Children fold this head for a toy bear and must be able to take it off to reach the plugs below. Datum: middle of the chin; x sideways, y back from the face, z up, in mm.

- Body: rim at z 0, sides 1.5 thick with outer faces at x ±37.5.
- Four hooks on those sides: necks 10 long, centred at y 12.1 and 40.6; noses reach 5 further back, 1.6 above the rim. The head locks by sliding 5 forward.
- Back panel: inner face at y 55.1, up to z -0.5; it must bar the return.
- Ears: tabs 22 x 1.5 at y 32.5, z 34.25, held by squeeze; or 11 x 1.5 tips in the top, 43.5 apart.
- A 5 mm lamp's dome shows through the top at y 32.5.
- Spare leads rise through the neck to z 55.
- Height up to 68.5. Upward jerk: 15 N.
- 10,000 a year.

One die-cut sheet of 1.5 mm E flute makes the whole head. Face, crown and back form one run, the sides fold from the face, and taped flaps close the box. At 82 x 60 x 68.5 mm it clears the spare leads. Its width also puts the side creases just outside the hooks.

The 15 N jerk is taken by neck flaps that lie on the body's rim. Each has an 11 mm tuck at front and back, taped to face and rear wall, so it cannot fold open. The rear hook slots allow for neck, nose and 0.5 mm of play, and the front ones run out at the flap's front edge; after the 5 mm slide, the flap behind each slot lies under a nose. A 6 mm deep stop below each flap ends 0.25 mm from the back panel.

The ear slots are 0.08 mm tight, to squeeze the tabs. A 4 mm hole locates the lamp's dome without letting it through. Three slits in each upright fold of the face ease the bending.

The model, in CadQuery:

```python
"""Head. Face, crown and back in one run; the sides fold from the face and carry the flaps. Origin: middle of the chin."""

import math
import cadquery as cq

T = 1.5
FOLD_R = T  # inside radius of a crease
BEND = FOLD_R + T  # from a crease's outer corner to where the board lies flat
TAPE = 0.1  # double-sided tape, drawn as a gap wherever a flap lies on its own piece
LAP = T + TAPE  # one layer of board with its tape
RELIEF = 0.5  # cut between two creases that meet
FLAP_START = BEND + 2 * RELIEF  # from a corner to the flap beside it
FLAP = 9  # tuck and glue flaps
FLAP_TIP = 4  # bevel that leads a flap in
SLOT_PLAY = 0.5  # a slot is this much longer than its tab
TAB_TIP = 1.5
WAVE_PITCH, WAVE_R, WAVE_DEEP = 2.2, 1.1, 0.3  # wavy safety edge
SLIT_FROM, SLIT_TO = 15, 40  # degrees round a crease that a slit takes
PERF_PITCH, PERF_LAND = 14, 6  # the two upright creases behind are perforated
BODY_W = 75
BODY_D = 55
HOOKS_Y = (10.5, 39)
HOOK_NECK = 10
HOOK_NOSE = 5
HEAD_W, HEAD_D, HEAD_H = 82, 60, 68.5
HEAD_Y = -LAP
FACE_SLIT_L, FACE_SLIT_PITCH = 10.5, 21.5
NECK_FLAP_W, NECK_TUCK, NECK_PLAY = 15, 11, 0.3
STOP_L, STOP_H = 10, 6  # a tab under each neck flap that the back flap bars
EAR_Y = 32.5
EAR_ROOT, EAR_GRIP = (22, 3), 0.08  # the tab's wide root
CROWN_SLOT, CROWN_SLOT_PITCH, CROWN_HOLE_D = (11, T), 43.5, 4
SIDES = (1, -1)


def strip(plane, line, span, bevel=(0, 0)):
    """A strip of board, creased square at each corner of line and lying inside the first one; span is its width."""
    points = [cq.Vector(*point) for point in line]
    runs = [(b - a).normalized() for a, b in zip(points, points[1:])]
    turn = runs[0].cross(runs[1])
    inward = [turn.cross(run) * T for run in runs]
    shifts = [inward[0], *(a + b for a, b in zip(inward, inward[1:])), inward[-1]]
    lining = [point + shift for point, shift in zip(points, shifts)]

    way = -1 if plane == "XZ" else 1  # the normal of XZ points to -y
    base = cq.Workplane(plane)
    section = base.workplane(offset=way * span[0]).moveTo(points[0].x, points[0].y)
    for corner, before, after in zip(points[1:], runs, runs[1:]):
        start = corner - before * BEND
        section = section.lineTo(start.x, start.y).tangentArcPoint((before + after) * BEND)
    section = section.lineTo(points[-1].x, points[-1].y).lineTo(lining[-1].x, lining[-1].y)
    for corner, before, after in reversed(list(zip(lining[1:], runs, runs[1:]))):
        start = corner + after * FOLD_R
        section = section.lineTo(start.x, start.y).tangentArcPoint((before + after) * -FOLD_R)
    board = section.lineTo(lining[0].x, lining[0].y).close().extrude(way * (span[1] - span[0]))

    for end, size in zip((0, -1), bevel):
        if size:
            tip = (points[end] + lining[end]) * 0.5
            tips = [base.plane.toWorldCoords(tip + cq.Vector(0, 0, way * at)) for at in span]
            edges = [board.edges(cq.selectors.NearestToPointSelector(at.toTuple())).val() for at in tips]
            board = board.newObject(edges).chamfer(size)
    return board


def block(x, y, z):
    """What lies between two x, two y and two z: a flat field of board, or a cut-out."""
    middle = tuple(sum(span) / 2 for span in (x, y, z))
    return cq.Workplane("XY", origin=middle).box(*(abs(b - a) for a, b in (x, y, z)))


def about(middle, size):
    return middle - size / 2, middle + size / 2


def waves(start, end):
    """The scallops of the face's wavy lower edge from one x to another."""
    count = int((end - start) / WAVE_PITCH)
    half = math.sqrt(WAVE_R**2 - (WAVE_R - WAVE_DEEP) ** 2)
    scallops = cq.Workplane("XZ")
    for k in range(count):
        x = (start + end) / 2 + WAVE_PITCH * (k - (count - 1) / 2)
        scallops = scallops.moveTo(x - half, 0).threePointArc((x, WAVE_DEEP), (x + half, 0)).close()
    return scallops.extrude(-T)


def slits(centre, reach, angles, spans):
    """Slits in two upright creases, the right one of which bends round centre."""
    x, y = centre
    rays = [(reach * math.cos(math.radians(a)), reach * math.sin(math.radians(a))) for a in angles]
    cuts = cq.Workplane("XY")
    for low, high in spans:
        section = cq.Workplane("XY", origin=(0, 0, low))
        for s in SIDES:
            section = section.polyline([(s * x, y), *((s * (x + i), y + j) for i, j in rays)]).close()
        cuts = cuts.add(section.extrude(high - low))
    return cuts


def perforations(centre, low, high):
    """Slits along the ridge of two upright creases from low to high; the board folds on them."""
    count = round((high - low) / PERF_PITCH)
    pitch = (high - low) / count
    angles = [45 + s * (SLIT_TO - SLIT_FROM) / 2 for s in SIDES]
    spans = [about(low + (k + 0.5) * pitch, pitch - PERF_LAND) for k in range(count)]
    return slits(centre, 1.5 * BEND, angles, spans)


w, d, h = HEAD_W / 2, HEAD_D, HEAD_H
neck, slot = w - NECK_FLAP_W, BODY_W / 2 - T - NECK_PLAY
rear, stop = d - LAP - BEND, BODY_D - T - SLOT_PLAY / 2 - HEAD_Y
flat = (BEND, h - LAP - BEND)

head = strip("YZ", [(0, 0), (0, h), (d, h), (d, 0)], (BEND - w, w - BEND))
head = head.union(strip("YZ", [(0, h - BEND - TAPE), (0, h), (d, h), (d, 0)], (-w, w)))
line = [(-w, BEND + RELIEF), (-w, 0), (w, 0), (w, BEND + RELIEF)]
head = head.union(strip("XY", line, (0, h - BEND - TAPE - RELIEF)))

for s in SIDES:
    # dust flap under the crown
    line = [(s * (w - FLAP), h - LAP), (s * w, h - LAP), (s * w, BEND)]
    head = head.union(strip("XZ", line, (FLAP_START, d - BEND), (FLAP_TIP, 0)))
    side = (s * w, s * (w - T))
    head = head.union(block(side, (BEND, FLAP_START), flat))
    # rear flap, taped inside the back
    head = head.cut(block(side, (rear, d), (0, flat[1])))
    line = [(s * w, d - FLAP), (s * w, d - LAP), (s * (w - FLAP), d - LAP)]
    head = head.union(strip("XY", line, (flat[0], flat[1] - RELIEF), (0, FLAP_TIP)))
    head = head.cut(block((0, s * (slot + RELIEF)), (rear, d - LAP), (0, NECK_TUCK + RELIEF)))
    # neck flap, which lies on the body; its two tucks are taped to face and back, so that it can't fold open
    head = head.union(strip("XZ", [(s * w, FLAP), (s * w, 0), (s * slot, 0)], (FLAP_START, rear - RELIEF)))
    line = [(LAP, NECK_TUCK), (LAP, 0), (d - LAP, 0), (d - LAP, NECK_TUCK)]
    head = head.union(strip("YZ", line, sorted((s * neck, s * slot)), (TAB_TIP, TAB_TIP)))
    line = [(s * slot, T), (s * (neck - BEND), T), (s * (neck - BEND), -STOP_H)]
    head = head.union(strip("XZ", line, (stop - STOP_L, stop), (0, TAB_TIP)))
    # slots for the hooks; they end on the crease's line and perforate it
    for y in HOOKS_Y:
        end = y + (HOOK_NECK + SLOT_PLAY) / 2 - HEAD_Y
        corners = [(slot, 0), (w, 0), (w - BEND, BEND), (slot, BEND)]
        head = head.cut(
            cq.Workplane("XZ", origin=(0, end, 0))
            .polyline([(s * x, z) for x, z in corners])
            .close()
            .extrude(min(HOOK_NECK + HOOK_NOSE + SLOT_PLAY, end - FLAP_START))
        )

head = head.cut(perforations((w - BEND, rear), flat[0], flat[1] - RELIEF))
for s in SIDES:
    ear = cq.Workplane("XY", origin=(s * (w - T / 2), EAR_Y, h / 2))
    head = head.cut(ear.box(T, T - EAR_GRIP, EAR_ROOT[0] - EAR_GRIP))

# slots for the ears' tips, and the green lamp's hole
head = head.cut(
    cq.Workplane("XY", origin=(0, EAR_Y, h))
    .circle(CROWN_HOLE_D / 2)
    .rarray(CROWN_SLOT_PITCH, 1, 2, 1)
    .rect(*CROWN_SLOT)
    .extrude(-T)
)

face_slits = [about(h / 2 + k * FACE_SLIT_PITCH, FACE_SLIT_L) for k in (-1, 0, 1)]
head = head.cut(slits((w - BEND, BEND), 2 * BEND, (SLIT_FROM - 90, SLIT_TO - 90), face_slits))
head = head.cut(waves(BEND - w, w - BEND))

result = head
```
